- Carries the tyre of a floor robot's drive wheel and takes its torque from the axle.
- Datum: the axle's outer end face; distances run inward along the axle.
- Axle: 6 mm steel with two flats 4.6 apart, 9.3 long from the end, and an M3 thread 7 deep in the end.
- Tyre: TPE, bore 58 mm, 18 wide, from 5 mm outside the datum to 13 inside.
- Bearing boss on the gear case: 17.2 mm across, ending 10.1 inside. The case's face is 14.9 inside, with screw heads 1.8 high within radius 26.4.
- The wheel opening's edge is 7 mm outside the datum.
- Load 17 N at the tread; 0.7 N m at peak.
- Floor dust and hair must be kept from the bearing.
- 200,000 a year.

Torque, a tyre seat and a dust guard in one piece call for a moulding. ABS is stiff, cheap, and a TPE tyre can be moulded onto it.

A 2.2 mm web lies on the axle's end, and an M3 screw clamps it there. A boss 10.4 mm across surrounds the flats over 9 mm. At 0.7 N m each flat carries about 270 N on half its width, which peaks near 32 MPa if it bears evenly along the boss. That is under ABS's yield of about 40 but leaves little in hand, so the boss uses nearly all the flats' length.

With draft on its flat sides, the socket would open from 4.65 mm at the web to 4.84 at its mouth, and the flats would bear near the web only. On half the length the peak is over 60 MPa, and the ABS yields. So the two flat sides run parallel, without draft, 4.58 mm apart and held to 0.02 either way, and press lightly on the axle. A lead-in 0.2 mm deep at the mouth keeps the axle's edges from shaving them, and leaves 8.8 mm to bear. The round sides keep their draft, and the mould core's flats are polished lengthwise so that the hub comes off it.

The rim is 2.2 mm thick at radius 29. Eight ribs 1.4 mm thick tie it to the web and to a ring further in. This ring runs round the bearing boss, overlapping it by 2.4 mm with a gap of about 0.7, so hair has to turn a corner to reach the bearing. The ribs stop well short of the screw heads on the case.

CAD program (build123d, mm):

```python
"""Wheel hub. The axle lies along z; its outer end face, the datum, is at z = 28.5 (HUB_WEB), and +z points outward."""

import math
from build123d import *

def polar(radius, angle, centre=(0, 0)):
    return centre[0] + radius * math.cos(math.radians(angle)), centre[1] + radius * math.sin(math.radians(angle))


def slope(angle):
    return math.tan(math.radians(angle))


WALL = 2.2
RIB = 1.2
SKIN_DRAFT = 1.0
DRAFT = 0.5
ROUND = WALL / 2
RIB_ROUND = RIB / 2
R_REAR = 160
R_RIM = 29
TYRE_FROM = 15.5
TYRE_TO = 33.5
HUB_WEB = 28.5
AXLE = 6
AXLE_FLATS = 4.6
FLATS_FROM = 19.2


def rect(x0, x1, y0, y1, radius=0):
    return poly([(min(x0, x1), min(y0, y1)), (max(x0, x1), min(y0, y1)), (max(x0, x1), max(y0, y1)), (min(x0, x1), max(y0, y1))], radius)


def block(at, wide, long, radius=0, turn=0):
    return Pos(*at) * Rot(0, 0, turn) * rect(-wide / 2, wide / 2, -long / 2, long / 2, radius)


def poly(points, radius=0):
    with BuildSketch() as sketch:
        Polygon(*points, align=None)
        if radius:
            fillet(sketch.vertices(), radius)
    return sketch.sketch


def disc(diameter, at=(0, 0)):
    with BuildSketch() as sketch:
        with Locations(at):
            Circle(diameter / 2)
    return sketch.sketch


def profile(points):
    """A closed section; a point (x, y, "arc") is the middle of an arc between its neighbours."""
    edges = [Edge.make_three_point_arc(before, point[:2], after) if len(point) == 3 else Edge.make_line(point, after)
             for before, point, after in zip(points[-1:] + points[:-1], points, points[1:] + points[:1]) if len(after) == 2]
    with BuildSketch() as sketch:
        add(Face(Wire(edges)))
    return sketch.sketch


def spun(points, seam=-90):
    """A section (radius, z) revolved about z."""
    with BuildPart() as part:
        revolve(Plane.XZ.rotated((0, 0, seam)) * profile(points), Axis.Z)
    return part.part


def prism(outline, z0, z1, taper=DRAFT):
    """An outline drawn at z0 and extruded to z1; it narrows by the taper on its way."""
    way = (0, 0, 1 if z1 > z0 else -1)
    with BuildPart() as part:
        extrude(Pos(0, 0, z0) * outline, amount=abs(z1 - z0), dir=way)
        if taper:
            draft([face for face in part.faces() if abs(face.normal_at().Z) < 0.5], Plane((0, 0, z0), z_dir=way), taper)
    return part.part


def prisms(outlines, z0, z1, taper=DRAFT):
    return [prism(face, z0, z1, taper) for outline in (outlines if isinstance(outlines, list) else [outlines]) for face in outline.faces()]


def pad(outlines, z0, z1, taper=DRAFT):
    add(prisms(outlines, z0, z1, taper))


def pocket(outlines, z0, z1, taper=DRAFT):
    add(prisms(outlines, z0, z1, taper), mode=Mode.SUBTRACT)


def corners(part, edges, way, where):
    """Those of the edges at which two faces meet in a corner of over 30 degrees, hollow (way = -1) or proud, and whose middle lies in a given place."""
    chosen, sides = {edge for edge in edges if where(edge @ 0.5)}, {}
    for face in part.faces():
        for edge in [edge for edge in face.edges() if edge in chosen]:
            sides.setdefault(edge, []).append(face.normal_at(edge @ 0.5))
    return [edge for edge, normals in sides.items() if way * normals[0].cross(normals[-1]).dot(edge % 0.5) > 0.5]


def round_inside(part, radius, where=lambda point: True):
    fillet(corners(part, part.edges(), -1, where), radius)


def level(z):
    return lambda point: abs(point.Z - z) < 0.01


def footed(wall, z, radius):
    """A wall or boss that stands on the level z, or hangs from it, with its root rounded."""
    floor = prism(block((0, 0), 4 * R_REAR, 4 * R_REAR), z, z + math.copysign(1, z - wall.center().Z), 0)
    with BuildPart() as part:
        add([floor, wall])
        round_inside(part, radius, level(z))
        add(floor, mode=Mode.SUBTRACT)
    return part.part


def boss(at, diameter, root, tip):
    """A round boss, of that diameter at its tip."""
    return prism(disc(diameter + 2 * abs(tip - root) * slope(DRAFT), at), root, tip)


def bosses(spots, diameter, root, tip):
    add([boss(at, diameter, root, tip) for at in spots])


def holes(spots, diameter, z0, z1, taper=0):
    pocket([disc(diameter, at) for at in spots], z0, z1, taper)


RIM_LINE = [(R_RIM - 0.15, TYRE_FROM), (R_RIM, HUB_WEB), (R_RIM - 0.1, TYRE_TO)]

web, inner = HUB_WEB + WALL, R_RIM - WALL
with BuildPart() as part:
    add(spun([(0, HUB_WEB), (inner - 0.1, HUB_WEB), (inner + 0.1, TYRE_FROM), *RIM_LINE, (inner + 0.1, TYRE_TO), (inner - 0.4, web), (0, web)]))
    # The dust lip runs round the bearing boss of the gear case
    pad(disc(21.8), HUB_WEB, TYRE_FROM + 0.5, SKIN_DRAFT)
    holes([(0, 0)], 18.4, HUB_WEB, TYRE_FROM, -DRAFT)
    bosses([(0, 0)], AXLE + 4.4, HUB_WEB, FLATS_FROM + 0.3)
    round_inside(part, ROUND)
    add([footed(prism(block(polar(18.9, a), 17.6, 1.4, turn=a), HUB_WEB, FLATS_FROM + 1), HUB_WEB, RIB_ROUND) for a in range(0, 360, 45)])
    # The socket's flat sides are parallel and press lightly on the axle, behind a lead-in at the mouth; its round sides are drafted
    flats = block((0, 0), 8, AXLE_FLATS - 0.02)
    sides = prism(flats, HUB_WEB, FLATS_FROM + 0.5, 0) + prism(flats, FLATS_FROM + 0.5, FLATS_FROM, -45)
    add(prism(disc(AXLE + 0.05), HUB_WEB, FLATS_FROM, -DRAFT - 0.1) & sides, mode=Mode.SUBTRACT)
    holes([(0, 0)], 3.2, HUB_WEB, web)

result = part.part
```
